On a hand-held rebar bender, the ram drives this part 60 mm forward so that it pushes a bar from both sides round a fixed post; 3,000 are needed a year. Measured from the shoulder of the 28 mm rod with the ram home, the rod has a spigot of 20 mm diameter, 24 mm long, with an upward-facing M5 thread 13 mm ahead; the post's rear, rounded to 13 mm radius, stands 116.5 mm ahead on the same axis; a flat bed 56 mm wide lies 23.5 mm below the axis, and the frame's neck begins 6 mm behind, joined to the bed by a fillet of 8 mm radius. Bars of 8 to 22 mm and 650 MPa are laid in from above and must rest there unaided, the thrust is 70 kN with peaks of 80 kN, and nothing else keeps the rod from turning.

At 80 kN the rod's shoulder bears on a ring of about 223 mm², or 359 MPa, so I take 42CrMo4, drop forged and hardened through to 45 HRC. The socket is 25 mm deep for the 24 mm spigot, so the shoulder carries the thrust; the M5 screw holds the fork on and keys it to the rod.

Two arms pass the post. Their pushing faces start 27 mm behind it, which admits a 22 mm bar, and their rounded corners begin 54.5 mm off the axis. The faces are milled upright, because forging draft would push the bar up, off its ledges. These are about 17 mm deep and carry even the thickest bar beyond its centre. An 8 mm bar must be laid close to the tips, as 10 mm stay open before the ledges.

The throat between the arms ends its stroke 26 mm behind the post at the bar's height, because a 22 mm bar measures about 25 mm over its ribs. A throat 5 mm shallower would leave only 21 mm, and the bar would jam there about 1 mm early, and sooner on its ribs. This depth leaves 6 mm of steel before the socket and holds the slide to 24 mm.

A 22 mm bar lies 7.5 mm below the axis and tips the fork downward. A ground slide, 24 mm long and 0.2 mm above the bed, takes the tilt and stops rotation. The flanks have 4° of draft.

CAD program (CadQuery, mm):

```python
"""Fork. Drop forging, bored for the rod. Origin on the axis at its rear face, 2 mm behind the rod's shoulder; the post lies toward -x, z is up."""

import cadquery as cq
from math import cos, radians, sin, tan

BED_W = 56
BED_TOP = -23.5
FORK_W, FORK_H, FORK_WEB, FORK_EDGE, FORK_DRAFT, SHOULDER_R, REBATE_R = 132, 33, 17, 2, 4, 50, 40
THROAT_X, THROAT_W, THROAT_R, JAW_ANGLE, FLANK_ANGLE = -33, 63.5, 38, 14, 2  # at full stroke the throat leaves 26 mm for the bar
TIP_X, TIP_Y, TIP_R, LEDGE_X, LEDGE_TOP, LEDGE_ROOT_R, FORK_BOTTOM = -93.5, 56, 16, -107, -18.5, 4, -28.5
PUSH_X, PUSH_Y, PUSH_R, PUSH_SWEEP, PUSH_FLOOR = TIP_X + 2, 54.5, 10, 60, LEDGE_TOP + 0.2  # the tips' upright milled faces
SLIDE_PLAY, SLIDE_STOCK, SLIDE_ENDS, SLIDE_RAMP, SLIDE_RAMP_L = 0.2, 1.2, (-29, -5), 30, 11
SLIDE_Z = BED_TOP + SLIDE_PLAY
HUB_W, HUB_ROOT_W, HUB_TOP, FORK_SCREW_X, ARM_STEP = 26, 38, 27, -15, (-65, -52)
FLANK_END, CRANK_X, LEDGE_PARTING = -SHOULDER_R - 3, -79, -24
SOCKET_D = 20
SOCKET_L = 25
SOCKET_CORNER = 1
SPOT_FACE_D = 29
SPOT_FACE = 2
CLEARANCE = {4: 4.5, 5: 5.5, 6: 6.6, 8: 9}


def outline(points):
    """A closed sketch through (u, v) or (u, v, corner radius)."""
    sketch = cq.Sketch().polygon([p[:2] for p in [*points, points[0]]])
    for p in points:
        if len(p) > 2:
            sketch = sketch.vertices(cq.selectors.NearestToPointSelector(p[:2])).fillet(p[2]).reset()
    return sketch


def turn(profile):
    """Revolves (radius, z) about Z."""
    return cq.Workplane("XZ").placeSketch(outline(profile)).revolve(360, (0, 0, 0), (0, 1, 0))


def upright(part):
    """The faces that stand along Z, but for their draft."""
    return [f for f in part.faces().vals() if abs(f.normalAt().z) < 0.1]


def bordering(part, faces):
    """The edges where these faces meet the others."""
    edges = [e for face in faces for e in face.Edges()]
    return [e for e in part.edges().vals() if sum(e.isSame(other) for other in edges) == 1]


def spread(points, out, z):
    """The corners of a clockwise outline at height z, with its sides moved outward."""
    corners = [cq.Vector(x, y, z) for x, y in points]
    moved = []
    for i, corner in enumerate(corners):
        a = (corner - corners[i - 1]).normalized()
        b = (corners[(i + 1) % len(corners)] - corner).normalized()
        moved.append(corner + cq.Vector(-a.y - b.y, a.x + b.x, 0) * (out / (1 + a.dot(b))))
    return moved


def drafted(points, height):
    """A prism that reaches the height both ways from its outline at z = 0 and narrows upward by the draft."""
    out = height * tan(radians(FORK_DRAFT))
    low, high = spread(points, out, -height), spread(points, -out, height)
    loops = [low, high] + [[low[i - 1], low[i], high[i], high[i - 1]] for i in range(len(points))]
    faces = [cq.Face.makeFromWires(cq.Wire.makePolygon(loop, close=True)) for loop in loops]
    return cq.Workplane(obj=cq.Solid.makeSolid(cq.Shell.makeShell(faces))).clean()


def ledge_room():
    """The room over one ledge, round the tip that pushes the bar. Origin at the tip's centre."""
    room = turn([(TIP_R, LEDGE_TOP, LEDGE_ROOT_R), (3 * TIP_R, LEDGE_TOP), (3 * TIP_R, FORK_H), (TIP_R - 3.6, FORK_H)])
    return room.intersect(cq.Workplane().box(FORK_W, 2 * FORK_W, 2 * FORK_W).translate((-FORK_W / 2, 0, 0)))


def fork_flanks(flare):
    """The fork's outline with the upper die's draft. That of the lower die flares toward the tips, so the parting falls to the ledges."""
    nose, slant, lean = LEDGE_X - flare, radians(JAW_ANGLE), radians(FLANK_ANGLE)
    jaw = [(x, THROAT_W / 2 + (THROAT_X - x) * tan(slant) - flare / cos(slant)) for x in (CRANK_X, nose)]
    flank = [(x, FORK_W / 2 + (TIP_X - x) * tan(lean) + more / cos(lean)) for x, more in ((nose, flare), (CRANK_X, flare), (FLANK_END, 0), (0, 0))]
    half = [(THROAT_X, THROAT_W / 2, THROAT_R - flare), jaw[0], (*jaw[1], 7), (*flank[0], 8), flank[1], (*flank[2], 20) if flare else flank[2],
            (*flank[3], SHOULDER_R)]
    corners = half + [(p[0], -p[1], *p[2:]) for p in reversed(half)]
    flanks = drafted([p[:2] for p in corners], 1 - FORK_BOTTOM)
    if not flare:
        for y in (-TIP_Y, TIP_Y):
            flanks = flanks.cut(ledge_room().translate((TIP_X + TIP_R, y, 0)))
    for x, y, r in (p for p in corners if len(p) > 2):
        corner = cq.Vertex.makeVertex(x, y, LEDGE_PARTING)
        flanks = flanks.newObject([min(flanks.edges().vals(), key=corner.distance)]).fillet(r)
    return flanks


def fork_forging():
    """The fork as forged. Its parting lies at z = 0 round the hub and falls along the arms to the ledges."""
    top, crest, root, sole = FORK_H / 2, HUB_W / 2, HUB_ROOT_W / 2, SLIDE_Z - SLIDE_STOCK
    above = (
        cq.Workplane("YZ", origin=(-FORK_W, 0, 0))
        .placeSketch(outline([(-FORK_W, top), (-root, top, 5), (-crest, HUB_TOP, 4), (crest, HUB_TOP, 4), (root, top, 5),
                              (FORK_W, top), (0, FORK_W)]))
        .extrude(2 * FORK_W)
    )
    step = (
        cq.Workplane("XZ", origin=(0, FORK_W, 0))
        .placeSketch(outline([(-FORK_W, FORK_BOTTOM), (ARM_STEP[0], FORK_BOTTOM, 10), (ARM_STEP[1], -top, 6), (THROAT_X, -top),
                              (-FORK_W, 0)]))
        .extrude(2 * FORK_W)
    )
    below = (  # the lower rib, with stock for its slide
        cq.Workplane("YZ", origin=(-FORK_W, 0, 0))
        .placeSketch(outline([(-FORK_W, -top), (-root - 3, -top, 5), (-crest - 3, sole, 4), (crest + 3, sole, 4), (root + 3, -top, 5),
                              (FORK_W, -top), (0, -FORK_W)]))
        .extrude(2 * FORK_W)
        .cut(step)
    )
    rebate = turn([(0, FORK_WEB / 2), (REBATE_R, FORK_WEB / 2, 4), (REBATE_R + 5, top + 2), (0, top + 2)])
    fork = (
        fork_flanks(0)
        .intersect(fork_flanks(-2 * LEDGE_PARTING * tan(radians(FORK_DRAFT))).mirror("XY"))
        .cut(above)
        .cut(below)
    )
    for y in (-FORK_W / 2, FORK_W / 2):
        fork = fork.cut(rebate.translate((-1, y, 0))).cut(rebate.mirror("XY").translate((-1, y, 0)))
    arcs = [e for e in fork.edges("%CIRCLE").vals() if abs(abs(e.Center().z) - top) < 1e-4 and e.radius() > REBATE_R]
    fork = fork.newObject(arcs).fillet(3)
    tips = [f for f in upright(fork) if f.geomType() == "CONE"]
    fork = fork.newObject([e for f in tips for e in f.Edges() if e.Length() > FORK_WEB + 10]).fillet(3.5)
    rims = [e for e in bordering(fork, upright(fork))
            if e.positionAt(0.5).x > CRANK_X - 1 or not LEDGE_PARTING < e.positionAt(0.5).z < top - 1]
    return fork.newObject(rims).fillet(FORK_EDGE)


def push_line():
    """The plan of the far tip's pushing face, from the flank round into the jaw."""
    middle, end = [(PUSH_X + PUSH_R * (1 - cos(a)), PUSH_Y - PUSH_R * sin(a)) for a in (radians(PUSH_SWEEP / 2), radians(PUSH_SWEEP))]
    return (
        cq.Workplane("XY")
        .moveTo(PUSH_X, FORK_W / 2 + PUSH_R)
        .lineTo(PUSH_X, PUSH_Y)
        .threePointArc(middle, end)
        .polarLine(TIP_R, PUSH_SWEEP - 90)
    )


floor, (front, rear), reach = -SOCKET_L - SPOT_FACE, SLIDE_ENDS, PUSH_X - PUSH_R
run, rise = SLIDE_RAMP_L * cos(radians(SLIDE_RAMP)), SLIDE_RAMP_L * sin(radians(SLIDE_RAMP))
push_face = (
    cq.Workplane("XZ", origin=(0, FORK_W / 2 + PUSH_R, 0))
    .placeSketch(outline([(PUSH_X, PUSH_FLOOR, LEDGE_ROOT_R), (PUSH_X, FORK_H), (reach, FORK_H), (reach, PUSH_FLOOR)]))
    .sweep(push_line())
)
# The ground slide runs greased on the bed: it takes the tilt from a bar that lies under the axis, and keeps the ram from turning
slide = (
    cq.Workplane("XZ", origin=(0, BED_W / 2, 0))
    .polyline([(front - run, SLIDE_Z + rise), (front, SLIDE_Z), (rear, SLIDE_Z), (rear + run, SLIDE_Z + rise), (rear + run, FORK_BOTTOM),
               (front - run, FORK_BOTTOM)])
    .close()
    .extrude(BED_W)
)
# socket, with a spot face for the rod's shoulder
socket = (
    cq.Workplane("XY")
    .placeSketch(outline([(0, 0), (0, SPOT_FACE_D / 2), (-SPOT_FACE, SPOT_FACE_D / 2), (-SPOT_FACE, SOCKET_D / 2 + 0.5),
                          (-SPOT_FACE - 0.5, SOCKET_D / 2), (floor, SOCKET_D / 2, SOCKET_CORNER), (floor, 0)]))
    .revolve(360, (0, 0, 0), (1, 0, 0))
)
screw_hole = cq.Workplane("XY", origin=(FORK_SCREW_X, 0, 0)).circle(CLEARANCE[5] / 2).extrude(HUB_TOP)

result = (
    fork_forging()
    .cut(push_face)
    .cut(push_face.mirror("XZ"))
    .cut(slide)
    .cut(socket)
    .cut(screw_hole)
)
```
